Sixteen countersunk screws and a dowel lie round the neck of a robot joint, and need a cover that keeps carton dust out and leaves no edge to catch a sleeve. The neck is Ø195 mm. From its end face a step of Ø192 runs back 18 mm, and the screw heads sit 9 mm from that face, 0.4 mm below the step. The next part of the arm, Ø195 or slightly more, closes the open side with a gap of up to 1 mm, and may turn. A fitter must be able to take the cover off and put it back on the assembled neck. It carries no load and works indoors at 5 to 40 °C; 400 are needed a year.

The cover has to stay on by itself, so I make it an elastic ring that grips. Silicone stretches over the neck and returns, and it can be coloured to match the arm. A ring has one constant section, so it is cut from extruded tube and needs no mould.

The bore is 186 mm on a 192 mm seat, and the outside 189 mm. That is a stretch of 3.2%, or 6 mm. A stretch of 0.4%, or 0.8 mm, would be too little to hold the band. Silicone grows by about 0.025% per degree and the aluminium neck by a tenth of that, so from 20 to 40 °C the band gains 0.9 mm on its seat and would hang loose. An extruded tube of this size also varies by 1% or so, about 2 mm. With both against it, the band keeps about 3 mm of its 6 mm. The stretch thins the wall by only 0.02 mm. The wall is 1.5 mm, the depth of the step, so the fitted band lies flush with the Ø195 neck. The width is 17.7 mm, and 17.4 mm once the band is stretched so far. The 0.6 mm then left in the 18 mm step keeps a slightly wide cut from bulging over the edge.

CAD program (build123d, mm):

```python
"""Large band. Smaller than its seat, so that it grips. z = 0 is its edge at the back of the step, 18 mm behind the neck's end face."""

from types import SimpleNamespace as Size
from build123d import *

SEAM = 1.0  # running gap between two housings
LARGE = Size(
    name="Large", kind="Arm", d=196, out=128, top=124, neck=122, cap=24, edge=16, step=32, ribs=7, cap_screw=(4, 55, 72.5), wall=7, rim=12,
    spigot=170, socket=20, lock=(6, 20, 16), pin=16, skirt=12, plate=12, reach=6, seal=190,
    gear=Size(size=50, ratio=160, flange=188, thick=21, circle=179, count=24, thread=5, screw=30, body=170, length=46,
              out=134, out_circle=110, out_thread=8, out_screw=25, dowel=6, grams=(5800, 2750, 900)),
    motor=Size(d=115, stack=55, ends=6.5, gap=87, bore=72, rim=2.8, slots=24, poles=28, torque=9.0, grams=(1297, 300, 746)),
    cup=Size(d=126, flange=150, circle=138, thread=5, room=10, lead=(9, 11)), hub=(58, 5, 70),
    rated=1080, peak=1500, speed=89)
MID = Size(
    name="Elbow", kind="Elbow", d=166, out=116, top=116, neck=112, cap=26, edge=10, step=35, ribs=7, cap_screw=(4, 43, 63), wall=6, rim=12,
    spigot=144, socket=20, lock=(6, 20, 12), pin=16, skirt=12, plate=12, reach=6, seal=156,
    gear=Size(size=40, ratio=120, flange=153, thick=16, circle=144, count=18, thread=5, screw=25, body=135, length=46,
              out=114, out_circle=94, out_thread=6, out_screw=25, dowel=6, grams=(3500, 1200, 600)),
    motor=Size(d=100, stack=40, ends=6.5, gap=75, bore=62, rim=2.5, slots=24, poles=28, torque=6.2, grams=(752, 220, 430)),
    cup=Size(d=108, flange=128, circle=118, thread=4, room=10, lead=(9, 11)), hub=(53, 5, 55),
    rated=550, peak=800, speed=120)
SMALL = Size(
    name="Wrist", kind="Wrist", d=120, out=101, top=89, neck=84, cap=27, edge=12, step=15, ribs=6, cap_screw=(3, 31, 44.5), wall=5, rim=10,
    spigot=100, socket=17, lock=(5, 16, 8), pin=12, skirt=9, plate=9, reach=5, seal=110,
    gear=Size(size=25, ratio=120, flange=107, thick=10, circle=98, count=12, thread=4, screw=20, body=89, length=40,
              out=76, out_circle=60, out_thread=4, out_screw=16, dowel=4, grams=(1000, 380, 160)),
    motor=Size(d=70, stack=23, ends=5, gap=51, bore=40, rim=2, slots=18, poles=20, torque=1.6, grams=(257, 80, 137)),
    cup=Size(d=75.5, flange=88.5, circle=82, thread=3, room=8, lead=(4.8, 6.5)), hub=(33, 3, 35),
    rated=140, peak=215, speed=180)
XT60 = Size(poles=2, pitch=7.2, width=15.7, thick=8.4, length=16.4, out=12, hole=2.7, upright=False)
MR60 = Size(poles=3, pitch=6.8, width=21.6, thick=8.6, length=16.4, out=12, hole=2.7, upright=False)
XT30 = Size(poles=2, pitch=5, width=10.2, thick=5.2, length=13.1, out=10, hole=1.9, upright=False)
MR30 = Size(poles=3, pitch=3.5, width=12, thick=5.2, length=13.2, out=9, hole=1.9, upright=False)
LARGE.back = MID.back = Size(name="Arm", shaft=40, flats=37, end=36, bore=28, bearing=52, tube=25, tube_wall=1.5, guide=32, brake=104, brake_h=20, circle=94,
                             thread=4, screw=30, ring=58, board=124, wire=5.5, bus=4, phase=4, amps=32, supply=XT60, phases=MR60, neck_x=18, motor_at=(-41, 17.5))
SMALL.back = Size(name="Wrist", shaft=25, flats=23, end=22, bore=18, bearing=37, tube=15, tube_wall=1, guide=21, brake=70, brake_h=18, circle=62,
                  thread=3, screw=25, ring=36, board=90, wire=3, bus=3, phase=2, amps=10, supply=XT30, phases=MR30, neck_x=11.5, motor_at=(-38, 0))
BAND_T, BAND_W, BAND_STRETCH = 1.5, 18, 6  # band over a neck's screws; its stretch outlasts warmth and the tube's spread
CUP_END = 10
PILLAR_LOW = 12
PILLAR_HIGH = 15
ENCODER_PLATE = 3
ENCODER_RING = 7
for j in (LARGE, MID, SMALL):  # heights along each joint's axis
    j.mouth, j.rim_z, j.face = -j.out + SEAM, j.top - j.cap, -j.out + j.reach
    j.seat = j.face + 4 + j.gear.thread + j.gear.thick
    j.rear = j.seat + j.gear.length
    j.stack = j.rear + 10
    j.bearing = j.stack + j.motor.stack + j.cup.room
    j.brake = j.bearing + CUP_END
    j.encoder = j.brake + j.back.brake_h + PILLAR_LOW
    j.board = j.encoder + ENCODER_PLATE + PILLAR_HIGH
    j.tube_end = j.encoder + ENCODER_PLATE + ENCODER_RING + 3
    j.lead = j.stack + j.motor.stack + j.cup.lead[1] / 2 + 0.3
    j.neck_d = j.d - 1


def outline(points, plane=Plane.XY):
    """A closed sketch. A corner's third number rounds it, or chamfers it if negative."""
    with BuildSketch(plane) as sketch:
        with BuildLine():
            Polyline(*[p[:2] for p in points], close=True)
        make_face()
        for u, v, size in (p for p in points if len(p) == 3):
            corner = sketch.vertices().sort_by_distance((u, v, 0))[0]
            fillet(corner, size) if size > 0 else chamfer(corner, -size)
    return sketch.sketch


def turned(points):
    """The half section of a round piece, as (diameter, z) corners."""
    return outline([(p[0] / 2, *p[1:]) for p in points], Plane.XZ)


def sleeve(inner, outer, low, high, edge=0.0):
    """The half section of a plain ring."""
    broken = (-edge,) if edge else ()
    return turned([(inner, low), (outer, low, *broken), (outer, high, *broken), (inner, high)])


j = LARGE

with BuildPart() as band:
    revolve(sleeve(j.neck_d - 2 * BAND_T - BAND_STRETCH, j.neck_d - BAND_STRETCH, 0, BAND_W - 0.3), Axis.Z)

result = band.part
```
